- Mounts the front swivel castor of a 290 kg robot under its floor plate.
- The floor plate is 6 mm steel, with its underside 170 mm above the floor. It has an 11 mm hole over each of the castor's four screws.
- The castor stands 160 mm tall. Its top plate measures 135 x 110 x 5 mm and has four holes for M8 screws at 105 x 80 mm.
- The castor carries up to 1.4 kN. Hitting an edge can add 1 kN horizontally at the wheel's axle, 97 mm below the castor's top.
- The castor must be changeable from below, without reaching above the floor plate, where a battery stands.
- Water and grit from the floor. 200 a year.

The castor is 10 mm too short for the floor plate, and that plate alone would give an M8 screw only 6 mm of thread. A 10 mm pad solves both. Its threads run right through, 1.25 diameters deep, so the screws go in from below and no nuts are needed under the battery. M8 x 16 screws fill the thread and end 1 mm up in the floor plate's holes. None may be longer than 20 mm: castor plate, pad and floor plate add up to 21 mm, and the battery stands right above.

It is laser-cut from S235, tapped, welded to the floor plate and powder coated with the frame. At 145 × 120 mm it reaches 5 mm past the castor's plate on every side, so that plate is fully backed. The corners have a radius of 12 mm.

A 1 kN knock at the axle gives 97 Nm. Over the 80 mm between screw rows that is 1.2 kN, or 0.6 kN a screw, which is light work for M8.

The model, in CadQuery:

```python
"""Caster pad."""

import cadquery as cq

FLOOR_Z = 170
CASTER_HOLES = (105, 80)
CASTER_PAD = 10
CASTER_Z = FLOOR_Z - CASTER_PAD

plate = (
    cq.Workplane("XY", origin=(0, 0, CASTER_Z))
    .box(145, 120, CASTER_PAD, centered=(True, True, False))
    .edges("|Z")
    .fillet(12)
    .faces(">Z")
    .workplane(origin=(0, 0, FLOOR_Z))
    .rarray(*CASTER_HOLES, 2, 2)
    .hole(8)
)

result = plate
```
